Needed: the driven bevel gear of a robot wrist's second axis. It turns the outer wrist housing, with 58.8 N m rated and 120 N m at peak.

Distances run along its axis from the point where it meets the driver's axis, at 55°. The driver has 36 teeth, module 2; ours has 46, with 8 mm face. The room is a ball of 50 mm radius, full of grease. A 95 mm bore along our axis opens it as far as 29 mm.

A roller bearing with a 70 mm bore lies at 29 to 42 mm, and our gear must clamp its inner ring against the housing. Beyond it the housing has a 70 mm recess to 46 mm, with twelve M4 threads on a 61 mm circle in its floor.

A hollow shaft runs through the middle. Its toothed head is 47.5 mm across. It turns in a ball bearing of 52 mm outside diameter at 19 to 26 mm, which our gear must hold, with a 0.5 mm shim and 0.05 mm of play ahead of it. 400 a year.

This gear is also a clamp and a bearing seat, so its faces must not fight each other. It seats only on its back, at 29 mm, against the roller bearing's inner ring. The 69.96 mm spigot centres ring and housing but ends at 45 mm, 1 mm short of the recess's floor.

I turn it from 42CrMo4 tube, mill and harden the teeth, and grind spigot and bearing seat. The bore is 49.5 mm, 1 mm clear of the shaft's head, and opens to 52 mm at 18.45 mm for shim and bearing.

Twelve M4 screws pass through, their heads sunk below the front face. At 4 kN each and a friction of 0.15 on a 38 mm radius they hold 274 N m, against the 120 at peak. The metal beside their holes is only 2.25 mm thick, and 1.75 mm beside their heads, the price of fitting them between bearing seat and spigot.

CAD program (CadQuery, mm):

```python
"""Bend bevel."""

import math
import cadquery as cq

CLEARANCE = {3: 3.4, 4: 4.5, 5: 5.5, 6: 6.6, 8: 9, 10: 11, 12: 13.5, 16: 17.5, 20: 22}
COUNTERBORE = {3: 6, 4: 8, 5: 9.5, 6: 13, 8: 16, 10: 18, 12: 20, 16: 26, 20: 40}
LEAD_IN = 0.5
PLAY = 0.04
OBLIQUE = 55
BEVEL_BACKLASH = 0.02
SHIM_T = 0.5
END_PLAY = 0.05  # a shim chosen from a set leaves it to each pair of thin bearings, so that the screws clamp only the crossed roller ring
BEVEL_MODULE = 2
BEND_DRIVER = 36
BEND_DRIVEN = 46
BEND_FACE = 8
STUB = 0.8  # addendum of the bevels in modules
TUBE_BEARING = (40, 52, 7)
SPIGOT_LENGTH = 3
BEND_BEARING = (70, 100, 13)
BEND_BEARING_Z = 29
BEND_SEAT = BEND_BEARING_Z + BEND_BEARING[2]
BEND_INNER_SCREWS = (4, 29, 12, 61)  # size, grip from the joint face up to the heads, count, diameter of their circle
BEND_RECESS_Z = BEND_SEAT + SPIGOT_LENGTH + 1
IDLER_SHOULDER = 19


def turned(profile):
    """Revolves a profile of (diameter, z) about the Z axis."""
    half = [(d / 2, z) for d, z in profile]
    return cq.Workplane("XZ").polyline(half).close().revolve(360, (0, 0, 0), (0, 1, 0))


def drilled(body, screws, face_z, sink):
    """Counterbored clearance holes above a joint face."""
    d, grip, count, diameter = screws
    top = cq.Workplane("XY", origin=(0, 0, face_z + grip + sink))
    return (
        body.copyWorkplane(top)
        .polarArray(diameter / 2, 0, 360, count)
        .cboreHole(CLEARANCE[d], COUNTERBORE[d], sink, grip + sink)
    )


def flank_angle(module, teeth, radius, backlash):
    """Half the angle that a 20 degree involute tooth takes up at that radius, less its share of the mesh's backlash."""
    pressure, pitch_r = math.radians(20), module * teeth / 2
    roll = math.acos(min(1, pitch_r * math.cos(pressure) / radius))
    return (math.pi - backlash / module) / 2 / teeth + math.tan(pressure) - pressure - math.tan(roll) + roll


def pitch_cone(teeth, mate):
    """Half angle and length of a wrist bevel's pitch cone. Its apex is the origin, and the gear lies below it."""
    shafts = math.radians(180 - OBLIQUE)
    angle = math.atan2(math.sin(shafts), mate / teeth + math.cos(shafts))
    return angle, BEVEL_MODULE * teeth / 2 / math.sin(angle)


def bevel_rim(teeth, mate, width):
    """Profile of the toothed rim, from behind the heel over the tips to behind the toe."""
    angle, length = pitch_cone(teeth, mate)
    heel = [(2 * (length * math.sin(angle) + h * math.cos(angle)), h * math.sin(angle) - length * math.cos(angle)) for h in (-1.5 * BEVEL_MODULE, STUB * BEVEL_MODULE)]
    return heel + [(d * (1 - width / length), z * (1 - width / length)) for d, z in heel[::-1]]


def bevel_gap(teeth, mate):
    """One flank of a tooth gap at the heel, as (half width, height over the pitch cone): three points of its arc, from the root up."""
    virtual = teeth / math.cos(pitch_cone(teeth, mate)[0])
    pitch_r, flank = BEVEL_MODULE * virtual / 2, []
    for h in (-1, 0, 1):
        r = pitch_r + h * BEVEL_MODULE
        half = math.pi / virtual - flank_angle(BEVEL_MODULE, virtual, r, BEVEL_BACKLASH)
        flank.append((r * math.sin(half), r * math.cos(half) - pitch_r))
    return flank


def heel_plane(teeth, mate, share=1.0):
    """The plane square to the pitch line of the gap that lies toward +X, at that share of the cone's length."""
    angle, length = pitch_cone(teeth, mate)
    along = cq.Vector(math.sin(angle), 0, -math.cos(angle))
    return cq.Plane(origin=along * (length * share), xDir=(0, 1, 0), normal=along)


def bevel_teeth(body, teeth, mate, width):
    """Cuts straight gaps that run toward the apex, and leaves a tooth toward +X."""
    sections = []
    for share in (0.98 - width / pitch_cone(teeth, mate)[1], 1.02):
        root, middle, tip = [(x * share, y * share) for x, y in bevel_gap(teeth, mate)]
        section = (
            cq.Workplane(heel_plane(teeth, mate, share))
            .moveTo(*root)
            .threePointArc(middle, tip)
            .lineTo(-tip[0], tip[1])
            .threePointArc((-middle[0], middle[1]), (-root[0], root[1]))
            .close()
        )
        sections.append(section.val())
    gap = cq.Solid.makeLoft(sections, True)
    gaps = cq.Workplane("XY").polarArray(0, 180 / teeth, 360, teeth).eachpoint(lambda loc: gap.moved(loc))
    return body.cut(gaps)


def bend_bevel_profile():
    """It seats only on its back, and holds the ball bearing of the hollow shaft, the idler, in its bore."""
    rim, spigot, seat = bevel_rim(BEND_DRIVEN, BEND_DRIVER, BEND_FACE), BEND_BEARING[0] - PLAY, TUBE_BEARING[1]
    bore, end, shoulder = seat - 2.5, -BEND_SEAT - SPIGOT_LENGTH, SHIM_T + END_PLAY - IDLER_SHOULDER
    return [(seat + 0.6, end), (spigot - 1, end), (spigot, end + LEAD_IN), (spigot, -BEND_BEARING_Z), (82, -BEND_BEARING_Z),
            (rim[0][0], rim[0][1] - 8), *rim, (bore, rim[-1][1]), (bore, shoulder), (seat, shoulder), (seat, end + 0.3)]


bevel = turned(bend_bevel_profile())
bevel = drilled(bevel, BEND_INNER_SCREWS, -BEND_RECESS_Z, 8)
bevel = bevel_teeth(bevel, BEND_DRIVEN, BEND_DRIVER, BEND_FACE)

result = bevel
```
